Each wheel of a robot is pressed down by a coil spring, and both ends of the spring need a seat that keeps it centred. One design should serve top and bottom.

- Spring: 32 mm outside, 3 mm wire, with closed ends. Its length is 87.5 mm at rest, 69 shortest and 105.5 longest.
- Force: up to 171 N, cycling with every bump.
- Each seat stands on a flat steel or aluminium face with an M4 thread on the spring's axis. The lower face is only 30 mm wide.
- Beside the lower seat a wall stands 20 mm from the axis.
- The spring must not scrape metal or rattle.
- Four a robot, 8,000 a year.

Acetal slides quietly against steel and moulds cheaply at 8,000 a year, so the seat is a simple round moulding drawn along its axis.

A flange 36 mm across and 3 thick carries the whole coil, including the 1 mm that overhangs the narrow lower face on each side. It leaves 2 mm to the wall. Pressure under the wire is low: 171 N over a 26 to 32 mm ring is 0.6 MPa.

A spigot 25.2 mm across at its root centres the spring's 26 mm bore and tapers to 23.2, so the spring finds its place. It rises 15 mm above the flange. At the shortest spring, 39 mm remain between the two spigots.

The spigot is hollow, with walls of 1.6 to 2.9 mm. That avoids a thick core that would sink, and leaves room for the M4 screw's head and a large washer on the floor.

The part in OpenSCAD (millimetres):

```openscad
// Spring seat.

$fn = 96;

CLEAR_4 = 4.5;  // ISO 273 medium
SPRING_D = 32;
SPRING_WIRE = 3;
SEAT_D = 36;
SEAT_T = 3;
SEAT_H = 18;

spigot = SPRING_D / 2 - SPRING_WIRE - 0.4;

module seat() {
    rotate_extrude()
        polygon([
            [CLEAR_4 / 2, 0],
            [SEAT_D / 2, 0],
            [SEAT_D / 2 - 0.1, SEAT_T],
            [spigot, SEAT_T],
            [spigot - 1, SEAT_H],
            [spigot - 2.6, SEAT_H],
            [spigot - 2.9, SEAT_T],
            [CLEAR_4 / 2 + 0.1, SEAT_T]
        ]);
}

seat();
```
